- Finger lever on the front of a compass's right leg. At rest a spring makes it press a half nut into a thread; pressed, it lifts the half nut by at least 0.65 mm.
- Datum: the axis of a 1.5 mm cross pin, 3 mm behind the leg's front face. The leg's pocket there is 4.7 mm wide, 5.4 mm long and 5.2 mm deep.
- Half nut, 11 mm above the pin: neck 2.3 mm, between a 4.6 mm shoulder 5.1 mm forward of the datum and a 5.1 mm button 7.35 mm forward. It turns 43° in the lever.
- Spring, 14 mm below the pin: 4 mm across, 0.5 mm wire, 9.8 mm free, 2.5 N/mm, standing 1.4 mm behind the datum. The half nut needs about 9.5 N.
- The leg's face is 11 mm wide. The pocket and the half nut are centred 4.4 mm from its inner edge, the spring 4.7 mm. From 2.4 mm above the pin upward that edge steps back 0.9 mm, for the setting wheel. Round the half nut a bush's flange, 6 mm across, stands 0.8 mm off the face.
- Worst load: a 50 N squeeze over the spring.
- One side action per mould.
- 200,000 a year.

The 50 N squeeze settles the layout. I let the lever's end land on the leg 24 mm below the pin, so the load is shared: at most 21 N on the pin and 29 N at the end. The plate between them bends with up to 290 N mm. Moulded PA6-GF30, 1.8 mm thick, 1.5 mm in the dish, and about 10 mm wide, with shallow skirts along its edges, should see some 80 MPa at the skirts' edges; that is to be tested.

The plate's underside lies 2.4 mm above the leg. Over 24 mm that allows 5.7° of rocking, which lifts the fork 1.06 mm and the half nut 0.91 mm. At rest the spring is 6.8 mm long and pushes with 7.5 N, or 9.5 N at the half nut. A small spigot centres it.

The fork's slot is 2.6 mm wide. Its cheeks are rounded to 2.1 mm across, so they bear cleanly through the whole travel. As the lever tips, the fork also moves about 0.7 mm down the leg. Beyond 3° the rim of a closed recess round the button would meet the button first, at the fork's tips; at full travel it would stand 0.24 mm above the cheeks and tilt the half nut. So the 0.3 mm recess runs out through the tips at its full depth. The button's lower edge has a bevel 0.4 mm wide, and at full travel the recess's floor stays 0.06 mm clear of the button.

The lug is 4 mm wide with R1 fillets at its root; a side pin moulds its 1.7 mm hole. A shallow dish with two ridges marks the place for the finger.

The model, in CadQuery:

```python
"""Right lever. The pin's axis lies at y = 0, z = -40; z points up the leg, x outward, and the front is toward -y."""

import cadquery as cq

MOULD_DRAFT = 1
PLAY = 0.1
RUN = 0.2
INNER = -3.7
RECESS_Z = -37.6
OUTER = 7.3
LEG_T = 6
BUSH_X, BUSH_Z = 0.7, -29
BUTTON_D = 5.1
FLANGE_D = 6
NECK_D = 2.3
PIN_Z = -40
PIN_D = 1.5
LEVER_END, LEVER_R, LEVER_T, RING_D = -64, 3.4, 1.8, 5.6
DISH, DISH_DEPTH = [(-2.9, -33.9), (1.9, -45.8), (5.6, -65)], 0.3
RIDGES, RIDGE_D = [[(-2.8, -39.6), (1.3, -51.9), (3, -63.4)], [(-2.8, -44.5), (-0.5, -53), (0.9, -63.4)]], 0.5
LEVER_Y, KNUCKLE_D, LUG_W, LUG_R, LUG_FILLET = 5.4, 2.1, 4, 2, 1
SPRING_AT = (1, -54)
SPRING_D = 4
SPRING_WIRE = 0.5
KNUCKLE_Y = LEVER_Y + LEVER_T - KNUCKLE_D / 2

under = cq.Plane.named("XZ", (0, -LEVER_Y, 0))
face = cq.Plane.named("XZ", (0, -LEVER_Y - LEVER_T, 0))
floor = cq.Plane.named("XZ", (0, -LEVER_Y - LEVER_T + DISH_DEPTH, 0))
skirt = LEVER_Y - LEG_T / 2 - RUN

profile = (
    cq.Workplane(under)
    .moveTo(BUSH_X - LEVER_R, BUSH_Z)
    .threePointArc((BUSH_X, BUSH_Z + LEVER_R), (BUSH_X + LEVER_R, BUSH_Z))
    .tangentArcPoint((6.5, -36.5), relative=False)
    .threePointArc((6.2, -49), (5.3, LEVER_END))
    .lineTo(-2.4, LEVER_END)
    .lineTo(INNER + 0.2, -57)
    .lineTo(INNER + 0.2, RECESS_Z - 0.1)
    .lineTo(BUSH_X - LEVER_R, RECESS_Z + 0.1)
    .close()
)
outline = profile.val().fillet2D(1, profile.vertices("<Z").vals())

lever = (
    cq.Workplane(under)
    .add(outline)
    .toPending()
    .extrude(LEVER_T, taper=MOULD_DRAFT)
    .faces("<Y")
    .edges()
    .fillet(0.4)
)

# dish for the finger, with two curved ridges
dish = (
    cq.Workplane(floor)
    .moveTo(*DISH[0])
    .threePointArc(DISH[1], DISH[2])
    .lineTo(INNER - 1, DISH[2][1])
    .lineTo(INNER - 1, DISH[0][1])
    .close()
    .extrude(2 * DISH_DEPTH, taper=-45)
)
lever = lever.cut(dish)
for start, middle, end in RIDGES:
    path = cq.Workplane(floor).moveTo(*start).threePointArc(middle, end)
    section = cq.Plane(path.val().startPoint(), (0, 1, 0), path.val().tangentAt(0))
    lever = lever.union(cq.Workplane(section).circle(RIDGE_D / 2).sweep(path))

skirts = (
    cq.Workplane(under)
    .add(outline)
    .add(outline.offset2D(-1.1)[0])
    .toPending()
    .extrude(-skirt)
)
skirt_side = (
    cq.Workplane("YZ")
    .polyline(
        [
            (-LEVER_Y, BUSH_Z - FLANGE_D / 2 - 0.3),
            (-LEVER_Y, LEVER_END + 2),
            (skirt - LEVER_Y, PIN_Z + 1),
            (skirt - LEVER_Y, BUSH_Z - FLANGE_D / 2 - 0.6),
        ]
    )
    .close()
    .extrude(OUTER, both=True)
)
lever = lever.union(skirts.intersect(skirt_side))

# lug
lug = (
    cq.Workplane("YZ", origin=(BUSH_X, 0, 0))
    .moveTo(0, PIN_Z - LUG_R)
    .threePointArc((LUG_R, PIN_Z), (0, PIN_Z + LUG_R))
    .lineTo(-LEVER_Y, PIN_Z + LUG_R + 0.1)
    .lineTo(-LEVER_Y, PIN_Z - LUG_R - 0.1)
    .close()
    .moveTo(0, PIN_Z)
    .circle(PIN_D / 2 + PLAY)
    .extrude(LUG_W / 2, both=True)
)
lug_root = cq.selectors.BoxSelector(
    (BUSH_X - 0.5, -LEVER_Y - 0.1, PIN_Z - LUG_R - 0.2),
    (BUSH_X + 0.5, -LEVER_Y + 0.1, PIN_Z + LUG_R + 0.2),
)
lever = lever.union(lug).edges("|X").edges(lug_root).fillet(LUG_FILLET)

# spigot of the spring
spigot = cq.Solid.makeCone(
    SPRING_D / 2 - SPRING_WIRE - 0.15,
    1,
    1.2,
    pnt=cq.Vector(SPRING_AT[0], -LEVER_Y, SPRING_AT[1]),
    dir=cq.Vector(0, 1, 0),
)
lever = lever.union(cq.Workplane(obj=spigot))

# recess round the button; it runs out through the fork's tips, where a rim would lift the button off the knuckles
recess = (
    cq.Workplane(face)
    .moveTo(BUSH_X, BUSH_Z + LEVER_R)
    .slot2D(2 * LEVER_R + RING_D, RING_D, 90)
    .extrude(0.3, both=True)
)
lever = lever.cut(recess)

# knuckles that bear on the half nut
knuckles = (
    cq.Workplane("YZ", origin=(BUSH_X, 0, 0))
    .moveTo(-KNUCKLE_Y, BUSH_Z)
    .circle(KNUCKLE_D / 2)
    .extrude((BUTTON_D - 0.6) / 2, both=True)
)
lever = lever.union(knuckles)

neck_slot = (
    cq.Workplane("XZ")
    .moveTo(BUSH_X, BUSH_Z + LEVER_R)
    .slot2D(2 * LEVER_R + NECK_D + 0.3, NECK_D + 0.3, 90)
    .extrude(2 * LEVER_Y)
)
lever = lever.cut(neck_slot)

result = lever
```
